All heights are measured down from the motor's mounting face.

- Job: takes the drive from a robot's slewing motor to a large spur wheel.
- Motor shaft: 32 mm, with a 10 mm wide key and an M12 centre thread. Its shoulder is at 10 mm and its end at 58 mm.
- Wheel: module 3, 96 teeth, 20° pressure angle, from 106 to 128 mm. Its axis is 180 mm away.
- Support: a ball bearing 55 × 90 × 18 mm, from 70 to 88 mm, fitted from the motor side.
- Floor of the pocket: 132 mm, as cast.
- Load: 51 N m at peak, both ways, at up to 5,250 rpm, in oil.
- The motor must come off with the pinion on it.
- 1,500 a year.

A centre distance of 180 mm and a 96-tooth wheel leave 24 teeth. At 51 N m the tooth force is 51 / 0.036 = 1.4 kN, about 64 MPa at the tooth root.

The teeth sit some 117 mm below the motor's face, too far out for the motor's bearing alone. So the pinion is a 119 mm sleeve with its own journal, 38 mm from mid-tooth to mid-bearing. A 62 mm shoulder locates the bearing, and the sleeve is 54 mm above it so that the ring slides on.

The sleeve slips over the keyed shaft. An M12 screw draws it against the motor's shoulder, with its head and washer sunk in a 46 mm recess. Teeth are 24 mm wide and overlap the wheel by 1 mm on each side.

It is turned from pre-hardened bar, broached and hobbed. The teeth are induction-hardened, and bore and journal are ground.

The model, in build123d:

```python
"""A1 pinion. Z = 0 is its toothed end, 129 mm below the motor's face, and Z points up toward the motor."""

import math
from collections import namedtuple
from build123d import *

Round = namedtuple("Round", "outside inside grooves edge recesses lead", defaults=((), (), 0.5, (), 0))
Gear = namedtuple("Gear", "module teeth start width backlash", defaults=(0.06,))  # backlash: off each tooth
Key = namedtuple("Key", "width length sunk proud")
Bearing = namedtuple("Bearing", "bore d width")
Motor = namedtuple("Motor", "square length flange pilot circle screw shaft shaft_length key")


def polar(radius, angle):
    return radius * math.cos(math.radians(angle)), radius * math.sin(math.radians(angle))


SLIP = 0.02  # play of the bore on the motor's shaft, on the diameter
SNUG = 0.01
KEY_10 = Key(10, 40, 5, 3.3)
B_6011 = Bearing(55, 90, 18)
LARGE_MOTOR = Motor(190, 250, 16, 180, 215, 12, 32, 58, KEY_10)  # IEC 60072 flange FF215
A1_PINION_TEETH = Gear(3, 24, 0, 24, 0.12)


def tip_d(gear):
    return gear.module * (gear.teeth + 2)


A1_PINION = Round([(tip_d(A1_PINION_TEETH), 24), (62, 17), (B_6011.bore + SNUG, B_6011.width), (54, 60)], [(46, 18), (LARGE_MOTOR.shaft + SLIP, 101)])
CUT = Mode.SUBTRACT


def outline(plane, corners):
    """A sketch through corners (x, y) or (x, y, radius)."""
    with BuildSketch(plane) as sketch:
        with BuildLine():
            Polyline([c[:2] for c in corners], close=True)
        make_face()
        for x, y, radius in (c for c in corners if len(c) == 3):
            fillet(sketch.vertices().sort_by_distance((x, y, 0))[0], radius)
    return sketch.sketch


def discs(plane, d, points=((0, 0),)):
    with BuildSketch(plane) as sketch:
        with Locations(*points):
            Circle(d / 2)
    return sketch.sketch


def oblong(plane, width, height, radius=0, at=(0, 0)):
    with BuildSketch(plane) as sketch:
        with Locations(at):
            RectangleRounded(width, height, radius) if radius else Rectangle(width, height)
    return sketch.sketch


def spin(profile, plane=Plane.XY, mode=Mode.ADD, start=0, angle=360):
    """Revolves a profile of (radius, height) or (radius, height, fillet) about the plane's normal."""
    axis = Axis(plane.origin, plane.z_dir)
    out = plane.x_dir.rotate(Axis((0, 0, 0), plane.z_dir), start)
    revolve(outline(Plane(plane.origin, x_dir=out, z_dir=out.cross(plane.z_dir)), profile), axis, angle, mode=mode)


def rod(d, start, end, plane=Plane.XY, mode=Mode.ADD, points=((0, 0),)):
    """Extrudes circles from one height over the plane to another."""
    extrude(discs(plane.offset(start), d, points), end - start, dir=plane.z_dir, mode=mode)


def slab(width, height, start, end, plane=Plane.XY, mode=Mode.ADD, radius=0, at=(0, 0)):
    extrude(oblong(plane.offset(start), width, height, radius, at), end - start, dir=plane.z_dir, mode=mode)


def stepped(steps, edge, way):
    """The (radius, z) points along steps, with a chamfer on each free corner; way is 1 outside and -1 inside."""
    points, z = [], 0
    for k, (d, length) in enumerate(steps):
        before, after = (edge if not 0 <= j < len(steps) else max(min(edge, way * (d - steps[j][0]) / 4), 0) for j in (k - 1, k + 1))
        points += [(d / 2 - way * before, z), (d / 2, z + before), (d / 2, z + length - after), (d / 2 - way * after, z + length)]
        z += length
    return list(dict.fromkeys(points))


def length_of(piece):
    return sum(length for _, length in piece.outside)


def turn(piece):
    """Revolves a turned piece, and sinks its grooves and recesses."""
    inside = stepped(piece.inside, piece.edge, -1) if piece.inside else [(0, 0), (0, length_of(piece))]
    spin(stepped(piece.outside, piece.edge, 1) + inside[::-1])
    for d, z, width in piece.grooves:
        spin([(d / 2, z), (d, z), (d, z + width), (d / 2, z + width)], mode=CUT)
    if piece.lead:
        rim, wall = piece.outside[0][0] / 2, sum(piece.grooves[0][1:])
        spin([(rim - piece.lead, wall), (rim + 1, wall), (rim + 1, wall + piece.lead + 1)], mode=CUT)
    for d, z, width in piece.recesses:
        rod(d, z, z + width, mode=CUT)


def half_tooth(gear, radius, teeth=None):
    """Half the angle of an involute tooth at a radius, in degrees."""
    teeth, pressure = teeth or gear.teeth, math.radians(20)
    pitch = gear.module * teeth / 2
    roll = math.acos(min(pitch * math.cos(pressure) / radius, 1))
    return math.degrees(math.pi / 2 / teeth - gear.backlash / 2 / pitch + math.tan(pressure) - pressure - math.tan(roll) + roll)


def hob(gear):
    """Cuts involute teeth into the blank being built."""
    pitch, step = gear.module * gear.teeth / 2, 360 / gear.teeth
    root, tip = pitch - 1.25 * gear.module, pitch + 1.1 * gear.module
    foot = max(pitch * math.cos(math.radians(20)), root)
    flank = [(r, step / 2 - half_tooth(gear, r)) for r in (foot, (foot + tip) / 2, tip)]
    with BuildSketch(Plane.XY.offset(gear.start)) as gap:
        with BuildLine():
            for side in (1, -1):
                ThreePointArc([polar(r, step / 2 + side * a) for r, a in flank])
            ThreePointArc([polar(tip, step / 2 + side * flank[2][1]) for side in (-1, 0, 1)])
            Polyline(list(dict.fromkeys(polar(r, step / 2 + side * flank[0][1]) for r, side in ((foot, 1), (root, 1), (root, -1), (foot, -1)))))
        make_face()
    cutter = extrude(gap.sketch, gear.width, dir=(0, 0, 1), mode=Mode.PRIVATE)
    add([Rot(0, 0, k * step) * cutter for k in range(gear.teeth)], mode=CUT)


def keyway(key, bore, length, side=1, plane=Plane.XY):
    reach = round(bore) / 2 + key.proud
    slab(reach, key.width, 0, length, plane, CUT, at=(side * reach / 2, 0))


blank = A1_PINION
gear = A1_PINION_TEETH
key = KEY_10

with BuildPart() as wheel:
    turn(blank)
    hob(gear)
    keyway(key, min(blank.inside)[0], length_of(blank))

result = wheel.part
```
